This piece closes the front of a benchtop machine's base and carries the operator's controls. The base is 460 mm wide and 120 mm high. Datum: middle of the base's lower front edge.

1. Three push buttons with M19 necks and an emergency stop with an M22 neck stand in one row, 50 mm apart, at x = 21, 71, 171 and 121. They face a seated operator.
2. A snap-in mains rocker (cut-out 28.5 x 22 mm) at x = 131 and a nine-pin D-sub socket at x = -150 must be out of the way of knocks. The socket's screws are 25 mm apart. Its flange sits behind the wall, and 4 mm jack posts in front must bring the mated flanges to 6.5 mm.
3. Thin end plates, shaped to this piece, hold it to the base.
4. All devices are wired from behind, and the metal needs an M4 earth stud.
5. 300 a year, in a workshop.

Everything asked for lies along one 460 mm width, so a constant section does the job: an extrusion in 6063, powder coated, with the cut-outs milled. Folded sheet would need several bends and separate tabs for the end plates. Here three 8 mm bosses run the full length and take M3 threads in each end.

The top falls at 40 degrees, which turns the buttons toward the operator. Its slope is 65 mm long, enough for the 30 mm stop head. Below the nose the front steps back 18 mm to an upright panel. Rocker and socket sit there, 22 mm above the lower edge, behind the line of the nose.

The wall is 2.5 mm, which with the 4 mm jack posts makes the 6.5 mm that the plug needs. The back is open for nuts and leads. The earth stud has its hole in the bottom wall.

The model, in FreeCAD:

```python
"""Console."""

import math
import FreeCAD as App
import Part
from FreeCAD import Vector

DOWN = Vector(0, 0, -1)
FRONT = Vector(0, -1, 0)
BOTH = (-1, 1)
G18, G14 = 9.728, 13.157  # ISO 228 G1/8 and G1/4
PITCH = {3: 0.5, 4: 0.7, 5: 0.8, 6: 1, 12: 1, 16: 1, G18: 0.907, G14: 1.337}
CORE = {3: 2.5, 4: 3.3, 5: 4.2, 6: 5, 12: 11, 16: 15, G18: 8.8, G14: 11.8}
STUD_HOLE = 4  # self-clinching stud M4
BASE_W = 460
BASE_H = 120
CONSOLE_WALL, CONSOLE_FLAT, CONSOLE_SLOPE, CONSOLE_ROUND = 2.5, 6, 40, 5
NOSE, NOSE_LOW, PANEL, PANEL_TOP = 56, 56, 38, 43
NOSE_TOP = BASE_H - (NOSE - CONSOLE_FLAT) * math.tan(math.radians(CONSOLE_SLOPE))
CONSOLE_PORTS, PORT_BOSS = [(-5, 115.5), (-51.5, 70), (-33.5, 4.5)], 8
CAP_LAP = 15
BUTTON_X, STOP_X, BUTTON_DOWN = (21, 71, 171), 121, 39  # the last is measured down the slope
BUTTON_HOLE, STOP_HOLE = 19.2, 22.3
ROCKER_X, DSUB_X, PANEL_ROW = 131, -150, 22
ROCKER_CUT, DSUB_CUT, DSUB_SCREWS = (28.5, 22), (19.6, 11.4), 25  # DE-9 shell
CONSOLE_EARTH_AT = (185, -16)

SLOPE = App.Placement(Vector(0, -CONSOLE_FLAT, BASE_H), App.Rotation(Vector(1, 0, 0), CONSOLE_SLOPE))


def on_slope(x):
    """A point in the row of buttons on the console."""
    return SLOPE.multVec(Vector(x, -BUTTON_DOWN, 0))


def drill(part, points, side, d, depth):
    """Holes that start at the points, on a face that looks toward side."""
    return part.cut([Part.makeCylinder(d / 2, depth, p, side * -1) for p in points])


def tap(part, points, side, thread, depth, blind=False):
    part = drill(part, points, side, thread, depth)
    if blind:
        part = drill(part, points, side, CORE[thread], depth + 3 * PITCH[thread])
    return part


def window(part, x, z, size, radius, depth):
    """A rounded opening in the front panel, centred on x and z."""
    width, height = size
    box = Part.makeBox(width, depth, height, Vector(x - width / 2, -PANEL, z - height / 2))
    corners = [e for e in box.Edges if e.BoundBox.YLength > depth / 2]
    return part.cut(box.makeFillet(radius, corners))


def rounded_face(corners):
    """A face from (x, y, radius) corners; radius 0 leaves a corner sharp."""
    points = [Vector(x, y, 0) for x, y, _ in corners]
    arcs = []
    for i, (_, _, r) in enumerate(corners):
        p = points[i]
        if r == 0:
            arcs.append((p, None, p))
            continue
        u = (points[i - 1] - p).normalize()
        v = (points[(i + 1) % len(points)] - p).normalize()
        half = u.getAngle(v) / 2
        run = r / math.tan(half)
        middle = p + (u + v).normalize() * (r / math.sin(half) - r)
        arcs.append((p + u * run, middle, p + v * run))
    edges = []
    for i, (start, middle, end) in enumerate(arcs):
        if middle is not None:
            edges.append(Part.Arc(start, middle, end).toShape())
        edges.append(Part.LineSegment(end, arcs[(i + 1) % len(arcs)][0]).toShape())
    return Part.Face(Part.Wire(edges))


def console_outline(rear, inset=0):
    outline = rounded_face([
        (rear, 0, 0),
        (rear, BASE_H, 0),
        (-CONSOLE_FLAT, BASE_H, CONSOLE_ROUND),
        (-NOSE, NOSE_TOP, CONSOLE_ROUND),
        (-NOSE, NOSE_LOW, CONSOLE_ROUND),
        (-PANEL, PANEL_TOP, CONSOLE_ROUND),
        (-PANEL, 0, CONSOLE_WALL + 0.5),
    ])
    if inset:
        outline = outline.makeOffset2D(-inset)
    return outline


def console_profile():
    """The shell with its port bosses, drawn in XY and extruded along Z."""
    length = Vector(0, 0, BASE_W)
    shell = console_outline(0).extrude(length)
    shell = shell.cut(console_outline(CAP_LAP, CONSOLE_WALL).extrude(length))
    bosses = []
    for x, y in CONSOLE_PORTS:
        centre = Vector(x, y, 0)
        boss = Part.makeCylinder(PORT_BOSS / 2, BASE_W, centre)
        bosses.append(boss.rotated(centre, Vector(0, 0, 1), 180))  # seam inside the wall
    return shell.multiFuse(bosses).removeSplitter()


console = console_profile()
# profile x, y and z become Y, Z and X
console.Placement = App.Placement(Vector(-BASE_W / 2, 0, 0), App.Rotation(Vector(1, 1, 1), 120))

normal = SLOPE.Rotation.multVec(Vector(0, 0, 1))
console = drill(console, [on_slope(x) for x in BUTTON_X], normal, BUTTON_HOLE, 2 * CONSOLE_WALL)
console = drill(console, [on_slope(STOP_X)], normal, STOP_HOLE, 2 * CONSOLE_WALL)
console = window(console, ROCKER_X, PANEL_ROW, ROCKER_CUT, 1.6, CONSOLE_WALL)
console = window(console, DSUB_X, PANEL_ROW, DSUB_CUT, 2.5, CONSOLE_WALL)
console = drill(console, [Vector(DSUB_X + i * DSUB_SCREWS / 2, -PANEL, PANEL_ROW) for i in BOTH], FRONT, 3.2, CONSOLE_WALL)
console = drill(console, [Vector(*CONSOLE_EARTH_AT, 0)], DOWN, STUD_HOLE, CONSOLE_WALL)
for i in BOTH:
    console = tap(console, [Vector(i * BASE_W / 2, y, z) for y, z in CONSOLE_PORTS], Vector(i, 0, 0), 3, 8, blind=True)

result = console
Part.show(result)
```
